Closes the pressure hull of a small underwater vehicle; 2,000 a year. Datum: hull's middle, x forward, rim face at z = 124 (mm).
- Rim: round-ended, outer radius 54 and inner 50.5 about x = ±121. Ten blind M2.5 holes lie 49.7 from the middle line: at x = 111, 25 and −61 on both sides, and 48° off the long axis at both ends. Their posts, flush with the rim, reach in to 45 from that line.
- Hull frames at x = 111, 68, 25, −18, −61, −104 end in milled noses at y = ±41.5 over their top 10 mm, with a 1.5 mm chamfer along the upper edge. Water pushes each inward with 2.7 kN.
- Pressure: 1.5 MPa outside, or 0.07 MPa inside.
- Tether socket at x = −35: 12 bore, 25 square flange, four M3 at 19 square, 490 N upward. Probe and valve, M10 × 1, at x = −71.75 and −114.75. All seat at z = 131.3.
- The cover's lug, 14 wide, reaches back to x = 171.3 at z = 127.3 to 128.7.
- Boards and leads below reach z = 107.5, the camera (x = 141 to 156) 110.5.

The outside pressure decides the shape. A plain plate would need about 10 mm, so I cast a 2 mm skin on fifteen cross ribs, 2.6 mm thick at their tips and reaching down to z = 108.5, just above the leads; the two end ribs stop at 111.4, which clears the camera. In the widest gap, 23 mm clear, the skin sees 1.5 × 23²/(2 × 2²) = 99 MPa; A380 yields at 160.

Six ribs line up with the hull's frames. They widen to 8.5 mm and have milled shoulders 0.03 mm short of the frames, so they prop the hull's sides apart. The shoulders' inner corners are rounded to 1.5 mm.

The flange is milled flat and sits metal to metal on the rim. A groove 1.15 mm deep squeezes a 1.5 mm O-ring by 23%. It swings inboard of every screw, so no screw hole needs sealing. The screws carry only inside pressure, seal and tether, and sit in cast pockets. Bosses thicken the skin at the three ports, and a milled groove in the nose takes the lug.

The part in CadQuery (millimetres):

```python
"""Lid. Its flange lies flat on the rim, the posts and the frames, with the O-ring in a groove; no screw passes the seal."""

import math
import cadquery as cq

HALF, HULL_R = 121, 54  # half the straight length, radius of the round ends
RIM_Z = 124
CAST_DRAFT = 1.2
STOCK = 0.5  # on the castings' machined faces
RIB_PITCH = 21.5
FLOOR_RIBS = [132.5 - RIB_PITCH * k for k in range(13)]
FRAMES = FLOOR_RIBS[1:12:2]  # these ribs run on up to the rim, where the lid's ribs hold them apart
FRAME_Y = 41.5
SHOULDER_W = 11
NOTCH_R = 1.5  # in the corners where the lid's ribs hand over their load; the noses are chamfered as much
SEAL_R = 52.3
SEAL_BEND = 5.25
LID_SCREW_R, END_SCREW_ANGLE, SEAL_DODGE = 49.7, 48, 3.1  # the O-ring passes inboard of each screw
LID_HOLE = 2.9
SCREW_STATIONS = [*[(x, side * 90) for x in FRAMES[::2] for side in (1, -1)], *[(end * HALF, side * (90 - end * (90 - END_SCREW_ANGLE))) for end in (1, -1) for side in (1, -1)]]
FACE_MILL = 14  # cuts the rim and the lid's flange
FLANGE_R, FLANGE_TOP, LID_TOP, LID_T, LID_R, LID_INNER_R = 48.8, 127, 131, 2, 51.7, 49.7
LID_SEAT_Z, HEAD_ROOM, FRAME_PLAY = 131.3, 5.8, 0.03  # milled seats of socket, probe and valve; pocket round a screw
LID_RIB_T, LID_RIB = 2.6, [(16, 108.5), (34, 112), (45, 116.5), (LID_INNER_R, 120.5)]  # y, z along a rib's edge
FRAME_END, RIM_END, POST_END = (35, 41, 8.5), (43, 49, 8), (20, 28, 8.5)  # a rib widens toward what it bears on: from y, to y, width
SOCKET_X, SOCKET_FLANGE, SOCKET_PITCH, SOCKET_BORE = -35, 25, 19, 12
SOCKET_SCREWS = [(SOCKET_X + i * SOCKET_PITCH / 2, j * SOCKET_PITCH / 2) for i in (1, -1) for j in (1, -1)]
SOCKET_DRILL, SOCKET_TAP = 8, 6.5
LID_RIBS = [152, *FLOOR_RIBS[:8], SOCKET_X - SOCKET_PITCH / 2, *FLOOR_RIBS[9:], -152]
PROBE_X, VALVE_X = (FLOOR_RIBS[k] - RIB_PITCH / 2 for k in (9, 11))
PORT_THREAD, PORT_BOSS, PORT_Z = 10, 17, 123.5  # of probe and valve
LID_PORTS = [(SOCKET_X, SOCKET_BORE), (PROBE_X, PORT_THREAD), (VALVE_X, PORT_THREAD)]
HOOK_X, HOOK_W, HOOK_T, HOOK_PLAY = HALF + 50.3, 14, 1.4, 0.3  # a lug in the cover's nose lies in a groove of the lid
GROOVE_W = 2
GROOVE_DEPTH = 1.15


def tan(degrees):
    return math.tan(math.radians(degrees))


def polar(r, degrees):
    return r * math.cos(math.radians(degrees)), r * math.sin(math.radians(degrees))


def at_station(station, r):
    """The point at that distance from the hull's middle line, on a station's bearing."""
    x, y = polar(r, station[1])
    return station[0] + x, y


CAST = tan(CAST_DRAFT)
LID_SCREWS = [at_station(station, LID_SCREW_R) for station in SCREW_STATIONS]
SHOULDERS = [*[((x, side * 90), FRAME_Y - FRAME_PLAY) for x in FRAMES for side in (1, -1)], *[(station, FRAME_Y + STOCK) for station in SCREW_STATIONS[-4:]]]


def outline(points):
    """A polygon; a point's third number is the radius of its corner."""
    sketch = cq.Sketch().polygon([point[:2] for point in [*points, points[0]]])
    for point in points:
        if len(point) > 2:
            corner = cq.selectors.NearestToPointSelector((point[0], point[1], 0))
            sketch = sketch.reset().vertices(corner).fillet(point[2]).reset()
    return sketch


def both_sides(points):
    """The points and their mirror images across the first coordinate's axis."""
    return [*points, *[(along, -across) for along, across in reversed(points)]]


def stadium(section):
    """A section in the YZ plane, led round the hull's plan."""
    side = cq.Workplane("YZ", origin=(-HALF, 0, 0)).placeSketch(section).extrude(2 * HALF)
    end = cq.Workplane("YZ", origin=(HALF, 0, 0)).placeSketch(section).revolve(180, (0, 0, 0), (0, -1, 0))
    half = side.union(end)
    return half.union(half.rotate((0, 0, 0), (0, 0, 1), 180))


def seal_plan(inset, z):
    """The line so far inside the middle line of the lid's O-ring, which swings inboard of every screw."""
    r = SEAL_R - inset
    centres = [
        cq.Location((*at_station(station, LID_SCREW_R - SEAL_DODGE + SEAL_BEND), 0), (0, 0, 1), station[1])
        for station in SCREW_STATIONS
    ]
    sketch = cq.Sketch().slot(2 * HALF, 2 * r).push(centres).circle(SEAL_BEND + inset, mode="s").reset()
    plan = next(iter(sketch))
    corners = []
    for vertex in plan.Vertices():
        x, y, _ = vertex.toTuple()
        on_wall = math.hypot(max(abs(x) - HALF, 0), y) > r - 0.01
        if on_wall and abs(abs(x) - HALF) > 0.01:  # not where the straights meet the round ends
            corners.append(vertex)
    return plan.fillet2D(SEAL_BEND - inset, corners).outerWire().moved(cq.Location((0, 0, z)))


def rib(x, top, bottom, thick, half_width):
    """A cross rib with draft, as thick as named at its free edge."""
    root = thick + 2 * abs(top - bottom) * CAST
    return (
        cq.Workplane("XZ", origin=(0, half_width, 0))
        .polyline([(x - thick / 2, top), (x + thick / 2, top), (x + root / 2, bottom), (x - root / 2, bottom)])
        .close()
        .extrude(2 * half_width)
    )


def bored(d, depth, tap, thread):
    """A drilled hole with its point, from z = 0 downward; the tapped length stands at the thread's size."""
    return (
        cq.Workplane("XZ")
        .polyline([(0, 0), (tap / 2, 0), (tap / 2, -thread), (d / 2, -thread), (d / 2, -depth), (0, -depth - d / 2 / tan(59))])
        .close()
        .revolve(360, (0, 0, 0), (0, 1, 0))
    )


def lid_room():
    low, ceiling = RIM_Z - 1, LID_TOP - LID_T
    room = (
        cq.Workplane("XY")
        .add(seal_plan(SEAL_R - LID_INNER_R, low))
        .toPending()
        .extrude(ceiling - low, taper=CAST_DRAFT)
    )
    behind_hook = (
        cq.Workplane("XZ", origin=(0, HULL_R, 0))
        .polyline([(HOOK_X - 2.5, low), (HOOK_X, low), (HOOK_X, ceiling), (HOOK_X - 2.8, ceiling)])
        .close()
        .extrude(2 * HULL_R)
    )
    return room.cut(behind_hook)  # metal behind the hook's groove


def rib_end(x, side, start, y, width):
    """The wide end of one of the lid's ribs."""
    tip, half = LID_RIB[0][1], [(start, LID_RIB_T / 2 - 0.1), (y, width / 2), (HULL_R, width / 2)]
    points = [(x + side * across, side * along) for along, across in both_sides(half)]
    edge = cq.Workplane("XY", origin=(0, 0, tip)).polyline(points).close()
    root = (
        cq.Workplane("XY", origin=(0, 0, LID_TOP))
        .polyline(points)
        .close()
        .offset2D((LID_TOP - tip) * CAST, "intersection")
    )
    return cq.Solid.makeLoft([edge.val(), root.val()], True)


def lid_ribs():
    ceiling, tip = LID_TOP - LID_T, LID_RIB[0][1]
    parts = []
    for x in LID_RIBS:
        parts.append(rib(x, tip, ceiling + 1, LID_RIB_T, HULL_R).val())
        end = FRAME_END if x in FRAMES else POST_END if x in (LID_RIBS[0], LID_RIBS[-1]) else RIM_END
        for side in (1, -1):
            parts.append(rib_end(x, side, *end))
    ribs = cq.Workplane("XY").newObject(parts).combine()
    ribs = ribs.intersect(stadium(outline([(0, tip), *LID_RIB, (LID_INNER_R + 0.5, ceiling + 1), (0, ceiling + 1)])))

    height = ceiling + 1 - PORT_Z
    spread = 2 * height * tan(3)
    for x, d in ((PROBE_X, PORT_BOSS), (VALVE_X, PORT_BOSS), (SOCKET_X, SOCKET_BORE + 6)):
        ribs = ribs.union(
            cq.Workplane("XY", origin=(x, 0, PORT_Z))
            .rect(RIB_PITCH, d)
            .workplane(offset=height)
            .rect(RIB_PITCH + spread, d + spread)
            .loft()
        )

    height = ceiling + 1 - LID_SEAT_Z + SOCKET_DRILL + 3.5
    for x, y in SOCKET_SCREWS:
        boss = cq.Solid.makeCone(3.4, 3.9, height, cq.Vector(x, y, ceiling + 1 - height), cq.Vector(0, 0, 1))
        ribs = ribs.union(cq.Workplane(obj=boss))
    return ribs


def lid_casting():
    low = RIM_Z - STOCK
    casting = stadium(outline([(0, low), (HULL_R, low), (HULL_R - 0.1, FLANGE_TOP), (LID_R, FLANGE_TOP), (LID_R - 0.1, LID_TOP, 1.5), (0, LID_TOP)]))

    seat_height = LID_SEAT_Z + STOCK - LID_TOP
    socket_seat = cq.Sketch().rect(SOCKET_FLANGE + 2, SOCKET_FLANGE + 2).vertices().fillet(4).reset()
    casting = casting.union(
        cq.Workplane("XY", origin=(SOCKET_X, 0, LID_TOP)).placeSketch(socket_seat).extrude(seat_height, taper=5)
    )
    for x in (PROBE_X, VALVE_X):
        casting = casting.union(
            cq.Workplane("XY", origin=(x, 0, LID_TOP)).circle(PORT_BOSS / 2 + 1.5).extrude(seat_height, taper=5)
        )

    casting = casting.cut(lid_room()).union(lid_ribs())
    for station in SCREW_STATIONS:
        casting = casting.cut(
            cq.Workplane("XY", origin=(*at_station(station, LID_SCREW_R + 3), FLANGE_TOP))
            .slot2D(6 + HEAD_ROOM, HEAD_ROOM, station[1])
            .extrude(LID_TOP - FLANGE_TOP + 1, taper=-2)
        )
    return casting


tip = LID_RIB[0][1]
lid = lid_casting()
lid = lid.cut(cq.Workplane("XY", origin=(0, 0, LID_SEAT_Z)).box(4 * HALF, 2 * HULL_R, 2, centered=(True, True, False)))
lid = lid.cut(stadium(outline([(FLANGE_R, tip), (FLANGE_R, RIM_Z, NOTCH_R), (HULL_R + 1, RIM_Z), (HULL_R + 1, tip)])))
for station, r in SHOULDERS:
    lid = lid.cut(
        cq.Workplane("XY", origin=(*at_station(station, r + FACE_MILL / 2), RIM_Z))
        .slot2D(SHOULDER_W + FACE_MILL, FACE_MILL, station[1] + 90)
        .extrude(tip - RIM_Z)
        .faces(">Z")
        .edges()
        .fillet(NOTCH_R)
    )
lid = lid.cut(
    cq.Workplane("XY")
    .add([seal_plan(-GROOVE_W / 2, RIM_Z), seal_plan(GROOVE_W / 2, RIM_Z)])
    .toPending()
    .extrude(GROOVE_DEPTH)
)
lid = lid.cut(cq.Workplane("XY", origin=(0, 0, FLANGE_TOP)).pushPoints(LID_SCREWS).circle(LID_HOLE / 2).extrude(-8))
for x, y in SOCKET_SCREWS:
    lid = lid.cut(bored(2.5, SOCKET_DRILL, 3, SOCKET_TAP).translate((x, y, LID_SEAT_Z)))
for x, d in LID_PORTS:
    lid = lid.cut(cq.Workplane("XY", origin=(x, 0, LID_SEAT_Z)).circle(d / 2).extrude(-12))
lid = lid.cut(
    cq.Workplane("XY", origin=(HOOK_X - HOOK_PLAY, 0, FLANGE_TOP))
    .box(6, 3 * HOOK_W, HOOK_T + 2 * HOOK_PLAY, centered=(False, True, False))
)

result = lid
```
